A toy quadcopter has a car-shaped shell, and a blue LED inside must make its left headlight glow. Design the lens. Millimetres, with x to the left of the middle, y rearward and z up.

- The window's corners in x and z are (12.6, 48), (23, 48.8), (23, 51.1) and (12.6, 50.1).
- The window is cut straight back along y, in the floor of a socket 1.4 below the nose's skin. The wall there is 1.1 thick.
- In plan at z 42, the skin curves through (8, -75.1), (16, -72.2), (22.5, -67.6) and (26.6, -62.3), and leans back 17° at the first of these, falling to 8° at the last.
- The lens must not stand proud of the skin, nor be pushed out or in by a finger.
- The LED should show as an even patch, not as a bright dot.
- 100,000 a year, for dry use.

A finger can push from outside and a knock can shake the lens forward, so it needs a shoulder and glue. I fit it from inside the shell: a plug fills the window, and a 1 mm flange lies behind the wall with 0.05 mm left for adhesive. The flange reaches about 1 mm past the window at the inboard end and below, where most of the glue goes.

The plug's face follows the curve of the nose. It stands 0.7 mm out of the socket's floor and so stays 0.7 mm under the skin, out of the way of scratches. Its sides taper forward and leave a gap of about 0.15 to 0.3 mm, so it enters easily.

The material is a diffusing grade of polycarbonate, which spreads the LED's light and takes knocks. The face, curved in plan and leaning back, suits injection moulding, and the lens comes out of the tool finished.

The part in build123d (millimetres):

```python
"""Left headlight."""

import functools
import math
from build123d import *

WALL = 1.1
DRAFT = 0.7
PLAN_Z = 42
PLAN = [[(0, -76, 17), (8, -75.1, 17), (16, -72.2, 16), (22.5, -67.6, 13), (26.6, -62.3, 8)],
        [(26.6, -62.3, 8), (28.1, -55.5, 3), (28.6, -44, 1.5), (28.5, -31, 1.5), (27.2, -20.5, 2)],
        [(27.2, -20.5, 2), (22.2, -14.4, 1.5), (17.3, -9.6, DRAFT)],
        [(17.3, -9.6, DRAFT), (17.1, 5, DRAFT), (17.1, 19, DRAFT)],
        [(17.1, 19, DRAFT), (19.8, 22, 1)],
        [(19.8, 22, 1), (20.3, 34, 1.5), (19.9, 45, 1), (18.4, 51.2, 1)],
        [(18.4, 51.2, 1), (10, 52.5, 1), (0, 52.8, 1)]]
HEADLIGHT = [(12.6, 48), (23, 48.8), (23, 51.1), (12.6, 50.1)]  # the window's corners, x and z
SOCKET_DEPTH = 1.4
FORWARD = Plane.XZ  # sketch in x and z, grow toward the nose


def tan(degrees):
    return math.tan(math.radians(degrees))


def both(half):
    """A whole outline from its +x half."""
    return [*half, *((-p[0], *p[1:]) for p in half[::-1] if p[0])]


def corners(points):
    """For each corner of an outline: its point, the ways in and out, its mitre inward, and +1 if it is convex."""
    flat = [Vector(p[0], p[1]) for p in points]
    hand = math.copysign(1, sum(a.cross(b).Z for a, b in zip(flat, flat[1:] + flat[:1])))
    for k, here in enumerate(flat):
        a, b = (here - flat[k - 1]).normalized(), (flat[(k + 1) % len(flat)] - here).normalized()
        yield here, a, b, Vector(-a.Y - b.Y, a.X + b.X) * (hand / (1 + a.dot(b))), math.copysign(1, a.cross(b).Z * hand)


def inset(points, by):
    """The outline moved inward. A third number on a point is that corner's radius."""
    return [(*tuple(here + mitre * by)[:2], *(max(r - by * convex, 0.2) for r in p[2:])) for p, (here, _, _, mitre, convex) in zip(points, corners(points))]


def joined(spans):
    """A closed wire through corners (one point) and arcs (three points), with lines between them."""
    edges = []
    for span, after in zip(spans, spans[1:] + spans[:1]):
        if len(span) == 3:
            edges.append(Edge.make_three_point_arc(*span))
        edges.append(Edge.make_line(span[-1], after[0]))
    return Wire(edges)


def polygon(points, by=0.0):
    """A polygon with rounded corners."""
    points, spans = inset(points, by), []
    for p, (here, a, b, _, _) in zip(points, corners(points)):
        half = math.acos(max(-1, min(1, a.dot(b)))) / 2
        if p[2:]:
            leg = p[2] * math.tan(half)
            spans.append([here - a * leg, here + (b - a).normalized() * (p[2] / math.cos(half) - p[2]), here + b * leg])
        else:
            spans.append([here])
    return joined(spans)


def prism(points, z0, z1, draft=0.0, by=0.0, at=Plane.XY, form=polygon):
    """The outline (moved in by `by`) at z0, extruded to z1 and narrowing on the way by the draft."""
    base = form(points, by).translate((0, 0, z0))
    if draft:
        solid = Solid.make_loft([base, form(points, by + abs(z1 - z0) * tan(draft)).translate((0, 0, z1))], ruled=True)
    else:
        solid = Solid.extrude(Face(base), (0, 0, z1 - z0))
    return solid if at == Plane.XY else solid.transform_shape(at.reverse_transform)


def through(points):
    return Edge.make_spline(points, parameters=list(range(len(points)))) if len(points) > 2 else Edge.make_line(*points)


def plan_wire(z, depth):
    half = [PLAN[0][0], *(p for panel in PLAN for p in panel[1:])]
    ring = both(half)
    points = [here + mitre * (depth / math.cos(math.radians(p[2])) + (z - PLAN_Z) * tan(p[2])) + Vector(0, 0, z) for p, (here, _, _, mitre, _) in zip(ring, corners(ring))]
    creases = [k for k, p in enumerate(ring) if any((abs(p[0]), p[1]) == panel[0][:2] for panel in PLAN[1:])]
    return Wire([through((points + points)[a:b + 1]) for a, b in zip(creases, [*creases[1:], creases[0] + len(ring)])])


@functools.cache
def plan_body(depth=0.0):
    return Solid.make_loft([plan_wire(z, depth) for z in (12, 65)], ruled=True)


def layer(shape, body, outer, inner):
    """What lies of the shape between two depths under the skin."""
    return shape.intersect(body(outer))[0].cut(body(inner))


hand = 1

back = SOCKET_DEPTH + WALL
with BuildPart() as lens:
    add(layer(prism(HEADLIGHT, 56, 80, 0.6, 0.1, FORWARD), plan_body, SOCKET_DEPTH - 0.7, back + 0.5))
    add(layer(prism([(11.6, 46.8), (23.1, 47.6), (23.1, 51.7), (11.6, 50.5)], 56.5, 80, at=FORWARD), plan_body, back + 0.05, back + 1.05))  # glue flange
    if hand < 0:
        mirror(about=Plane.YZ, mode=Mode.REPLACE)

result = lens.part
```
